Main body of a subsea latch: it carries three pawls and a hollow ram, and passes 29.4 kN to two lift plates. Heights are from a datum on the vertical axis. A ring of 156 bore slides over everything above −77. Pawls, 42.5 wide, swing 55° on 20 mm pins at radius 54, height 64, 120° apart. Each puts 17 kN on its pin and 19 kN, 26 wide, on a stop plane 14.5 inboard of the pin, leaning 30° outward. The ram's 69 collar rests at 43 and rises 22; the ram is 64 below it, 75 from 80 to 120, and 78 up to 173. Oil at 90 bar acts on that step. Spring cap: four M6 on 108, at height 153. Nose: four M10 on 120. Plates, 76 apart: four M10 bolts, 86 × 43, centred at −120. Bumpers, on the legs' outer faces 118 apart: four M8 each, 43 × 56, centred at −120. An 8.5 mm hose runs from a G1/8 banjo at 127.5 down into the gap between the legs, under a cover on two M5, 24 apart, centred at −24. Bleed screw: M6 at 130. The spring cap drains through four 5 mm holes on 108. Seawater; 20 a year.

I make it in one piece of 316 stainless, so that no joint lies between the pawls' stops and the plate bolts. At twenty a year it is turned from bar, then milled at indexed angles.

The housing is 150 round, 3 mm inside the ring. Each pawl gets a 43 mm window between 12.5 mm cheeks. Pockets between the cheeks save mass and let the pins go in from the side. A recess in each window's roof has the leaning floor that stops the pawl: 19 kN over about 11 × 26 mm is 66 MPa.

The bore steps with the ram. Two seal grooves sit either side of an oil gallery, with a wiper groove under the lower one, so the seals rub on the ram and not on the body.

Below, two legs have flats 76 apart for the plates. Their windows leave about 2,700 mm², or 11 MPa. The weak spot is the cheek outside each pin hole, under 1 mm at its chamfered outer face; the proof load must confirm it.

The part in build123d (millimetres):

```python
"""Body."""

import functools
from math import asin, cos, hypot, pi, radians, sin, tan
from build123d import *

BODY_D = 150
HOUSING_H, HOUSING_TOP_R, RIM_R = 101, 5, 3
NECK_D, NECK_H, NECK_FOOT_R, NECK_TOP_R = 96, 36, 5, 3
FLANGE_H = 16
FLANGE_Z = HOUSING_H + NECK_H
BODY_TOP = FLANGE_Z + FLANGE_H
LEG_L, LEG_X, LEG_Y, LEG_CORNER_D = 163, 118, 76, 139
SLOT_W = 54
SLOT_R = 11
LEG_WINDOW_W, LEG_SILL_Z, LEG_WINDOW_R = 32, -76, 6.5
LEG_WINDOW_TOP = -1
PAWL_ANGLES = (210, 330, 90)
FLOOR_Z, ROOF_Z = 14, 85
WINDOW_W, WINDOW_R, WINDOW_CHAMFER = 43, 6, 1.5
CHEEKS_W, CORE_D, POCKET_R, POCKET_CHAMFER = 68, 92, 3, 2
PIVOT_R, PIVOT_Z = 54, 64
LINTEL_R, LINTEL_Z = 50, 81  # inside this radius the window's roof steps down to a solid lintel, on which the folded pawl's heel stops
STOP_LEAN, STOP_OFFSET = 30, 14.5  # the loaded pawl's ear bears on the floor of a pocket in the roof, which leans so far and passes so far behind the pin
EAR_POCKET_W, EAR_POCKET_R, EAR_POCKET_FOOT, EAR_POCKET_TOP = 34, 5.5, 5, 27.2  # measured from the pin, along that floor
SLIDER_D = 64
ROD_D = 75
PISTON_D = 78
LAND_PLAY = 0.4
MAIN_BORE_D, ROD_BORE_D, PISTON_BORE_D = 64.5, ROD_D + LAND_PLAY, PISTON_D + LAND_PLAY
COLLAR_Z = 43
GALLERY_D, GALLERY_Z, GALLERY_H = 80, 122.5, 12  # joins the port and the bleed hole, and keeps their edges off the ram
SPIGOT_D, SPIGOT_H, SPIGOT_PLAY = 93, 2, 0.12
SEAT_SCREW_CIRCLE = 108
SEAT_SCREW_ANGLE = 45
SEAT_SCREW_D = 6
DRAIN_ANGLE = 22.5
DRAIN_D = 5
CUP_DEPTH, CUP_H, CUP_GROOVE_W = 4, 6, 6.3
WIPER_GROOVE_W = 4
WIPER_LIP_DEPTH = 3
WIPER_ROOM_H = 4.5
BAND_T = 1.5
BAND_GROOVE_W = 5.6
BODY_BAND_Z, ROD_WIPER_Z, ROD_CUP_Z, PISTON_CUP_Z = 4, 107.5, 113.5, 146.5
PORT_ANGLE, PORT_Z, PORT_FACE_R, PORT_FACE_D, CHANNEL_W, CHANNEL_FOOT = 40, 127.5, 47, 18, 14, 87
PORT_THREAD_D = 9.728
GROOVE_W, GROOVE_DEPTH, GROOVE_X, GROOVE_LEAN = 10.5, 8, 39, 18  # through the lower rim and the back of a leg, into the slot between the legs
GROOVE_TOP, GROOVE_MOUTH_Z, GROOVE_FOOT = 22, -19, -55
COVER_X = 42
COVER_Z = -24
COVER_SCREW_X = 6
COVER_SCREW_PITCH = 24
COVER_SCREW_D = 5
COVER_THREAD_DEPTH, COVER_DRILL_D, COVER_DRILL_DEPTH = 9.5, 4.2, 12
BLEED_ANGLE = 90
BLEED_Z = 130
BLEED_FACE_R = 47.4
BLEED_FACE_D = 11.5
BLEED_D = 6
PIN_D = 20
PIN_SEAT_DEPTH = 64
PIN_PILOT_D = 19.5
PIN_TAIL_HOLE_D = 16.5
NOSE_SCREW_CIRCLE = 120
NOSE_SCREWS = 4
NOSE_SCREW_D = 10
LAP = 86
BOLT_HOLE_D = 10.5
BOLT_X = 86
BOLT_Z = 43
BUMPER_SCREW_Y = 43
BUMPER_SCREW_Z = 56
BUMPER_SCREW_D = 8
BUMPER_THREAD_DEPTH = 11.3
BUMPER_DRILL_D = 6.8
BUMPER_DRILL_DEPTH = 13.5
LAP_Z = LAP / 2 - LEG_L
BODY_OUTSIDE = [(LEG_CORNER_D / 2, -LEG_L), (LEG_CORNER_D / 2, 0), (BODY_D / 2, 0, RIM_R), (BODY_D / 2, HOUSING_H, HOUSING_TOP_R),
                (NECK_D / 2, HOUSING_H, NECK_FOOT_R), (NECK_D / 2, FLANGE_Z, NECK_TOP_R), (BODY_D / 2, FLANGE_Z, RIM_R), (BODY_D / 2, BODY_TOP, -0.5),
                ((SPIGOT_D - SPIGOT_PLAY) / 2, BODY_TOP), ((SPIGOT_D - SPIGOT_PLAY) / 2, BODY_TOP + SPIGOT_H, -0.3)]
BODY_INSIDE = [(PISTON_BORE_D / 2, BODY_TOP + SPIGOT_H, -0.5), (PISTON_BORE_D / 2, ROD_CUP_Z + CUP_H / 2), (ROD_BORE_D / 2, ROD_CUP_Z + CUP_H / 2),
               (ROD_BORE_D / 2, COLLAR_Z), (MAIN_BORE_D / 2, COLLAR_Z, -0.5), (MAIN_BORE_D / 2, -LEG_L, -1)]
BODY_BAND_GROOVE = (SLIDER_D + 2 * BAND_T, MAIN_BORE_D, BODY_BAND_Z, BAND_GROOVE_W)
CYLINDER_GROOVES = {"upper seal": (PISTON_D + 2 * CUP_DEPTH, PISTON_BORE_D, PISTON_CUP_Z, CUP_GROOVE_W),
                    "oil gallery": (GALLERY_D, PISTON_BORE_D, GALLERY_Z, GALLERY_H),
                    "lower seal": (ROD_D + 2 * CUP_DEPTH, ROD_BORE_D, ROD_CUP_Z, CUP_GROOVE_W),
                    "wiper": (ROD_D + 2 * CUP_DEPTH, ROD_BORE_D, ROD_WIPER_Z, WIPER_GROOVE_W),
                    "wiper's lip": (ROD_D + 2 * WIPER_LIP_DEPTH, ROD_BORE_D, ROD_WIPER_Z - WIPER_ROOM_H, WIPER_ROOM_H)}


def polar(radius, angle, about=(0, 0)):
    return about[0] + radius * cos(radians(angle)), about[1] + radius * sin(radians(angle))


def groove_x(z):
    """The middle of the hose's groove at that height."""
    return GROOVE_X + z * tan(radians(GROOVE_LEAN))


BOLTS = [(x * BOLT_X / 2, z * BOLT_Z / 2) for x in (-1, 1) for z in (1, -1)]
UPPER_SCREWS, LOWER_SCREWS = ([(y * BUMPER_SCREW_Y / 2, z * BUMPER_SCREW_Z / 2) for y in (-1, 1)] for z in (1, -1))
BUMPER_SCREWS = UPPER_SCREWS + LOWER_SCREWS
NOSE_HOLES = [polar(NOSE_SCREW_CIRCLE / 2, k * 360 / NOSE_SCREWS) for k in range(NOSE_SCREWS)]
SEAT_SCREW_ANGLES, DRAIN_ANGLES = ([first + k * 360 / NOSE_SCREWS for k in range(NOSE_SCREWS)] for first in (SEAT_SCREW_ANGLE, DRAIN_ANGLE))
SEAT_HOLES, DRAINS = ([polar(SEAT_SCREW_CIRCLE / 2, angle) for angle in angles] for angles in (SEAT_SCREW_ANGLES, DRAIN_ANGLES))
GROOVE_RUNS = [[(groove_x(z), z) for z in (GROOVE_TOP, GROOVE_FOOT)], [(groove_x(z), GROOVE_MOUTH_Z) for z in (GROOVE_MOUTH_Z, GROOVE_FOOT)]]
COVER_HOLES = [(-COVER_SCREW_X, z * COVER_SCREW_PITCH / 2) for z in (1, -1)]
POCKET_ANGLES = [angle + 180 for angle in PAWL_ANGLES]
POCKET_HALF_W = BODY_D / 2 * sin(pi / len(PAWL_ANGLES) - asin(CHEEKS_W / BODY_D))
PIN_AXES = [Rot(0, 0, angle) * Pos(PIVOT_R, 0, PIVOT_Z) * Rot(90, 0, 0) for angle in PAWL_ANGLES]


def outline(corners, plane=Plane.XZ):
    """A sketch through the corners; a corner's third figure rounds it, or chamfers it if negative."""
    with BuildSketch(plane) as sketch:
        Polygon(*[corner[:2] for corner in corners], align=None)
        for u, v, *edge in corners:
            if edge:
                vertex = sketch.vertices().sort_by_distance((u, v, 0))[0]
                fillet(vertex, edge[0]) if edge[0] > 0 else chamfer(vertex, -edge[0])
    return sketch.sketch


def groove(floor_d, mouth_d, z, width):
    """A groove's section, carried past its mouth."""
    mouth = mouth_d / 2 + (0.5 if mouth_d > floor_d else -0.5)
    return outline([(floor_d / 2, z), (mouth, z), (mouth, z + width), (floor_d / 2, z + width)])


def facing(angle, radius, z=0):
    """A plane that looks outward at that angle round the body's axis, with its y upward."""
    return Plane((*polar(radius, angle), z), x_dir=(*polar(1, angle + 90), 0), z_dir=(*polar(1, angle), 0))


@functools.cache
def pocket():
    """The room between the cheeks of two pawls, opening toward +X."""
    half = 180 / len(PAWL_ANGLES)
    apex = (CHEEKS_W / 2 / sin(radians(half)), 0)
    with BuildPart() as room:
        with BuildSketch(Plane.XY.offset(FLOOR_Z)):
            Polygon(apex, polar(BODY_D, -half, apex), polar(BODY_D, half, apex), align=None)
            Circle(CORE_D / 2, mode=Mode.SUBTRACT)
        extrude(amount=ROOF_Z - FLOOR_Z)
        fillet([edge for edge in room.edges() if edge.bounding_box().min.X < CORE_D], POCKET_R)
    return room.part


def rims(body, angles, width):
    """The edges where the openings at those angles break through the housing's round face."""
    spots = lambda edge: [facing(angle, 0).to_local_coords(edge @ 0.5) for angle in angles]
    return [edge for edge in body.edges() if all(abs(hypot((edge @ t).X, (edge @ t).Y) - BODY_D / 2) < 0.01 for t in (0, 0.5, 1))
            and any(spot.Z > 0 and abs(spot.X) < width / 2 + 1 and FLOOR_Z - 1 < spot.Y < ROOF_Z + 1 for spot in spots(edge))]


@functools.cache
def make_body():
    with BuildPart() as body:
        revolve(outline(BODY_OUTSIDE + BODY_INSIDE), Axis.Z)
        for size in (BODY_BAND_GROOVE, *CYLINDER_GROOVES.values()):
            revolve(groove(*size), Axis.Z, mode=Mode.SUBTRACT)
        # Pawl windows, each with a lintel behind the pawl's ear, and the pockets between them
        for angle in PAWL_ANGLES:
            for radius, top in ((LINTEL_R, ROOF_Z), (0, LINTEL_Z)):
                with BuildSketch(facing(angle, radius, (FLOOR_Z + top) / 2)):
                    RectangleRounded(WINDOW_W, top - FLOOR_Z, WINDOW_R)
                extrude(amount=BODY_D / 2, mode=Mode.SUBTRACT)
        for angle in POCKET_ANGLES:
            add(pocket(), rotation=(0, 0, angle), mode=Mode.SUBTRACT)
        chamfer(rims(body, PAWL_ANGLES, WINDOW_W), WINDOW_CHAMFER)
        chamfer(rims(body, POCKET_ANGLES, 2 * POCKET_HALF_W), POCKET_CHAMFER)
        # Pockets for the ears, and the stepped holes for the pins
        for angle in PAWL_ANGLES:
            with BuildSketch(Plane(facing(angle, PIVOT_R, PIVOT_Z).location * Rot(STOP_LEAN, 0, 0)).offset(-STOP_OFFSET)):
                with Locations((0, (EAR_POCKET_FOOT + EAR_POCKET_TOP) / 2)):
                    RectangleRounded(EAR_POCKET_W, EAR_POCKET_TOP - EAR_POCKET_FOOT, EAR_POCKET_R)
            extrude(amount=BODY_D / 2, mode=Mode.SUBTRACT)
        with Locations(*[pivot * Pos(0, 0, CHEEKS_W / 2) for pivot in PIN_AXES]):
            CounterSinkHole(PIN_D / 2, PIN_D / 2 + 0.3, PIN_SEAT_DEPTH, 90)
            Hole(PIN_PILOT_D / 2, PIN_SEAT_DEPTH + 0.5)
            Hole(PIN_TAIL_HOLE_D / 2, CHEEKS_W)
        # Legs
        with BuildSketch():
            Circle(BODY_D / 2)
            Rectangle(LEG_X, LEG_Y, mode=Mode.SUBTRACT)
        extrude(amount=-LEG_L, mode=Mode.SUBTRACT)
        with BuildSketch(Plane.XZ):
            RectangleRounded(SLOT_W, 2 * LEG_L, SLOT_R, align=(Align.CENTER, Align.MAX))
        extrude(amount=LEG_Y, both=True, mode=Mode.SUBTRACT)
        with BuildSketch(facing(0, 0, (LEG_SILL_Z + LEG_WINDOW_TOP) / 2)):
            RectangleRounded(LEG_WINDOW_W, LEG_WINDOW_TOP - LEG_SILL_Z, LEG_WINDOW_R)
        extrude(amount=LEG_X, both=True, mode=Mode.SUBTRACT)
        with Locations(facing(90, LEG_Y / 2, LAP_Z)), Locations(*BOLTS):
            CounterSinkHole(BOLT_HOLE_D / 2, BOLT_HOLE_D / 2 + 0.5, LEG_Y, 90)
        with Locations(facing(0, LEG_X / 2, LAP_Z), facing(180, LEG_X / 2, LAP_Z)), Locations(*BUMPER_SCREWS):
            Hole(BUMPER_SCREW_D / 2, BUMPER_THREAD_DEPTH)
            Hole(BUMPER_DRILL_D / 2, BUMPER_DRILL_DEPTH)
        for holes, d in ((NOSE_HOLES, NOSE_SCREW_D), (SEAT_HOLES, SEAT_SCREW_D), (DRAINS, DRAIN_D)):
            with Locations((0, 0, BODY_TOP)), Locations(*holes):
                Hole(d / 2, FLANGE_H + NECK_TOP_R)
        # Oil port, with a channel through the upper rim that keeps the banjo from turning, and bleed screw
        with BuildSketch(facing(PORT_ANGLE, PORT_FACE_R, PORT_Z)):
            Circle(PORT_FACE_D / 2)
            SlotCenterPoint((0, (CHANNEL_FOOT - PORT_Z) / 2), (0, 0), CHANNEL_W)
        extrude(amount=BODY_D / 2, mode=Mode.SUBTRACT)
        with Locations(facing(PORT_ANGLE, PORT_FACE_R, PORT_Z)):
            Hole(PORT_THREAD_D / 2, PORT_FACE_R - ROD_D / 2)
        with Locations(facing(BLEED_ANGLE, NECK_D / 2 + NECK_TOP_R, BLEED_Z)):
            CounterBoreHole(BLEED_D / 2, BLEED_FACE_D / 2, NECK_D / 2 + NECK_TOP_R - BLEED_FACE_R, NECK_D / 2 + NECK_TOP_R - ROD_D / 2)
        # Groove for the hose, and the holes for its cover
        with BuildSketch(Plane.XZ.offset(GROOVE_DEPTH - LEG_Y / 2)):
            for start, end in GROOVE_RUNS:
                SlotCenterPoint((Vector(start) + Vector(end)) / 2, end, GROOVE_W)
        extrude(amount=-BODY_D / 2, mode=Mode.SUBTRACT)
        with Locations(facing(90, LEG_Y / 2, COVER_Z)), Locations((-COVER_X, 0)), Locations(*COVER_HOLES):
            Hole(COVER_SCREW_D / 2, COVER_THREAD_DEPTH)
            Hole(COVER_DRILL_D / 2, COVER_DRILL_DEPTH)
    return body.part


result = make_body()
```
